A glass lifter's frame turns by hand about this spindle, which stays fixed in a yoke. With the yoke's rear face as datum, the yoke has a 32 mm bore running 55 mm forward, chamfered 2.5 mm at the datum, with a keyway for a 10 x 8 x 40 key centred in it, and a 6 mm cap under an M16 x 35 screw closes its front; behind the datum come a 50 mm shaft seal from 4 to 12 mm, two tapered roller bearings of 40 mm bore with outer faces at 12 and 56 mm, a KM8 nut (M40 x 1.5, 9 mm) with its 1.25 mm tab washer, and a cover at 69 mm. It must bear 660 N m of bending at the datum with the pane upright and an operator pulling, and 4.6 kN of pull away from the yoke with it flat, in dry halls, 300 a year.

Bending at the yoke's face decides the steel. On the 32 mm seat 660 N m gives 205 MPa, so I take quenched and tempered 42CrMo4, which yields at about 650 MPa. A 2 mm radius eases the step to the collar; the yoke's chamfer clears it. The key seat and the tapped hole both end before that section.

Journal, collar and thread are turned in one chucking, so that bearings, seal and nut run true to each other. Then the part is turned round for the seat.

The 50 mm collar is 12 mm long. It seats on the yoke, carries the seal's lip and stops the first bearing. The seat is 0.5 mm shorter than the bore, so the cap clamps the yoke and not the spindle's end. The M16 thread takes the 4.6 kN pull at about 29 MPa in the screw.

The key meets only bearing and seal drag. A 6 mm slot through the M40 thread holds the tab washer. The end stops 2 mm short of the cover.

The model, in CadQuery:

```python
"""Spindle, along z with the M40 thread at the top. The yoke's rear face lies at z = 29, and names that end in _Y are places along z."""

import cadquery as cq

LEAD_IN = 0.5
PITCH = {3: 0.5, 4: 0.7, 5: 0.8, 6: 1, 8: 1.25, 10: 1.5, 16: 2}  # ISO metric coarse
BEARING_BORE = 40
BEARING_Y = (41, 85)  # the cones' outer faces
SPINDLE_SEAT_D, SPINDLE_ROOT_R, COLLAR_D, SPINDLE_END_Y = 32, 2, 50, 96
SPINDLE_PLAY = 0.04
RELIEF_W = 3
RELIEF_D = 37.8
TAB_W = 6
TAB_DEPTH = 2.5
KEY_W = 10
KEY_H = 8
KEY_LENGTH = 40
KEY_SEAT = 5
SPINDLE_TAP = 33
YOKE_FRONT = -26
YOKE_BACK = 29


def tapped(body, size, depth, z):
    """Blind tapped hole up from z, drilled three pitches deeper than its thread."""
    start = cq.Workplane("XY", origin=(0, 0, z))
    thread = start.circle(size / 2).extrude(depth)
    drill = start.circle((size - PITCH[size]) / 2).extrude(depth + 3 * PITCH[size])
    return body.cut(thread).cut(drill)


SPINDLE_NOSE_Y = YOKE_FRONT + 0.5
RELIEF_Y = BEARING_Y[1] - 2.5
KEY_Y = (YOKE_FRONT + YOKE_BACK) / 2

seat, collar, journal, c = (SPINDLE_SEAT_D - SPINDLE_PLAY) / 2, COLLAR_D / 2, BEARING_BORE / 2, 2 * LEAD_IN

part = (
    cq.Workplane("XZ")
    .moveTo(0, SPINDLE_NOSE_Y)
    .lineTo(seat - c, SPINDLE_NOSE_Y)
    .lineTo(seat, SPINDLE_NOSE_Y + c)
    .lineTo(seat, YOKE_BACK - SPINDLE_ROOT_R)
    .tangentArcPoint((seat + SPINDLE_ROOT_R, YOKE_BACK), relative=False)
    .lineTo(collar, YOKE_BACK)
    .lineTo(collar, BEARING_Y[0] - c)
    .lineTo(collar - c, BEARING_Y[0])
    .lineTo(journal, BEARING_Y[0])
    .lineTo(journal, RELIEF_Y)
    .lineTo(RELIEF_D / 2, RELIEF_Y)
    .lineTo(RELIEF_D / 2, RELIEF_Y + RELIEF_W)
    .lineTo(journal, RELIEF_Y + RELIEF_W)
    .lineTo(journal, SPINDLE_END_Y - c)
    .lineTo(journal - c, SPINDLE_END_Y)
    .lineTo(0, SPINDLE_END_Y)
    .close()
    .revolve(360, (0, 0, 0), (0, 1, 0))
)
part = tapped(part, 16, SPINDLE_TAP, SPINDLE_NOSE_Y)

keyway = (
    cq.Workplane("ZX", origin=(0, SPINDLE_SEAT_D / 2 - KEY_SEAT, KEY_Y))
    .slot2D(KEY_LENGTH, KEY_W)
    .extrude(KEY_H)
)
# for the tab washer's tongue
tab_slot = (
    cq.Workplane("ZX", origin=(0, journal - TAB_DEPTH, SPINDLE_END_Y))
    .slot2D(2 * (SPINDLE_END_Y - BEARING_Y[1]) + TAB_W, TAB_W)
    .extrude(TAB_DEPTH)
)

result = part.cut(keyway).cut(tab_slot)
```
